A cell sorter needs a wall, 200 a year, between its optics cabinet and its wet side, with the right face at x = 695 from the front left corner on the bench. It stands on a floor at z = 28 whose rear edge rises to z = 70, ends at y = 40 (where the door stops) and y = 708, and meets a shelf (top z = 400) and a 40 mm square post (x 653–693, y 40–80) on its left. An optical plate on rubber mounts passes through without touching, at y 100–235, z 417–532; it slides in from the right, raised 3 mm, with its mounts' feet otherwise at z = 400. Grommets for 32 mm holes go at (y, z) = (110, 365), (370, 260), (520, 200), one for 50 mm at (368, 160), a board's 150 x 100 pattern about (520, 480), and M4 screws at y = 136, z = 308 and 327; above, at x = 679 and z = 612, rest half of a 9 kg lid and three guard screws (y = 300, 500, 690), and the rear panel's three enter at z = 110, 340, 570.

The optical plate decides the largest opening, y 95 to 245 and z 402 to 545. In use it leaves at least 5 mm round the plate and its cover, so the rubber mounts can work. Its lower edge is set by assembly: raised 3 mm, the mounts' feet pass at z = 403, 1 mm above the steel.

I cut the wall from 2 mm DC01 by laser and fold it on a brake; it is then welded to floor, shelf and post. Lips of 28 mm at the top and rear point into the cabinet, under the lid. The top one carries the lid's rests, about 9 x 9.81 / 2 = 44 N together, and both hold M4 clinch nuts, as 2 mm of sheet gives less than three turns of thread.

The top lip starts 41 mm behind the front edge to clear the post. The rear lip is cut away up to z = 72, above the floor's raised edge. Four 4.2 mm holes take press-in standoffs for the board.

CAD program (OpenSCAD, mm):

```openscad
// Bulkhead.

$fn = 96;

DEPTH = 710;
CAB_W = 695;
CAB_TOP = 612;
FOOT_H = 25;
T = 2;
BASE_T = 3;
TUBE = 40;
LIP = 28;
DECK = FOOT_H + BASE_T;
FRONT = 40;
BACK = DEPTH - T;
INSIDE = CAB_W - T;
SHELF_Z = 400;
KERB_TOP = 70;
REAR_MIDDLE = [for (z = [110, 340, 570]) [CAB_W - 16, z]];
GROMMET = 32;  // their holes
HOSE_GROMMET = 50;
NUT4 = 5.4;  // hole of an M4 clinch nut
BULKHEAD_PORTS = [[110, 365], [370, 260], [520, 200]];  // fibre, hose, data
EVAC = [780, 160];
HOSE_PORT = [368, EVAC[1]];
GUARD_SCREWS = [for (y = [300, 500, 690]) [CAB_W - 16, y]];
STREAM_Y = 165;
PLATE_T = 12;
ISOLATOR_H = 20;
PLATE_Z = SHELF_Z + ISOLATOR_H + PLATE_T;
PLATE_Y0 = -60;
PLATE_Y1 = 70;
SHROUD_H = 98;
FASCIA_Y = 120;
TRIM_SCREWS = [for (z = [308, 327]) [FASCIA_Y + 16, z]];
CONTROL_SIZE = [160, 110];
CONTROL_AT = [520, 480];
CONTROL_HOLES = [for (a = [-1, 1], b = [-1, 1]) [a * (CONTROL_SIZE[0] / 2 - 5), b * (CONTROL_SIZE[1] / 2 - 5)]];
eps = 0.01;

module block(x0, x1, y0, y1, z0, z1) {
    translate([x0, y0, z0]) cube([x1 - x0, y1 - y0, z1 - z0]);
}

// A square bend, inner radius t; leg is the outside length.
// The sheet's edge is at x = 0, and the section laps into the sheet by t.
module flange(length, leg, t) {
    step = 360 / $fn;
    linear_extrude(length)
        polygon(concat(
            [[-t, 0]],
            [for (a = [-90 : step : 0]) [2 * t * cos(a), 2 * t + 2 * t * sin(a)]],
            [[2 * t, leg], [t, leg]],
            [for (a = [0 : -step : -90]) [t * cos(a), 2 * t + t * sin(a)]],
            [[-t, t]]
        ));
}

module rounds(spots, d, about = [0, 0]) {
    for (p = spots) translate(p + about) circle(d = d);
}

module window(u0, u1, v0, v1) {
    translate([u0, v0]) square([u1 - u0, v1 - v0]);
}

module sheet() {
    translate([INSIDE, 0, 0]) rotate([90, 0, 90]) linear_extrude(T)
        difference() {
            window(FRONT, BACK - 2 * T, DECK, CAB_TOP - 2 * T);
            window(STREAM_Y + PLATE_Y0 - 10, STREAM_Y + PLATE_Y1 + 10, SHELF_Z + T, PLATE_Z + SHROUD_H + 15);
            rounds(BULKHEAD_PORTS, GROMMET);
            rounds([HOSE_PORT], HOSE_GROMMET);
            rounds(CONTROL_HOLES, 4.2, CONTROL_AT);
            rounds(TRIM_SCREWS, NUT4);
        }
}

difference() {
    union() {
        sheet();
        // rear flange
        translate([CAB_W, BACK - 2 * T, DECK]) rotate([0, 0, 90])
            flange(CAB_TOP - 2 * T - DECK, LIP, T);
        // top flange
        translate([CAB_W, BACK - 2 * T, CAB_TOP - 2 * T]) rotate([90, -90, 0])
            flange(BACK - 2 * T - FRONT, LIP, T);
    }
    block(CAB_W - LIP - eps, CAB_W + eps, BACK - 4 * T, BACK + eps, 0, KERB_TOP + T);
    block(CAB_W - LIP - eps, CAB_W + eps, FRONT - eps, FRONT + TUBE + 1, CAB_TOP - 2 * T, CAB_TOP + eps);  // clears the post
    for (p = REAR_MIDDLE)
        translate([p[0], BACK + eps, p[1]]) rotate([90, 0, 0]) cylinder(d = NUT4, h = T + 2 * eps);
    for (p = GUARD_SCREWS)
        translate([p[0], p[1], CAB_TOP - T - eps]) cylinder(d = NUT4, h = T + 2 * eps);
}
```
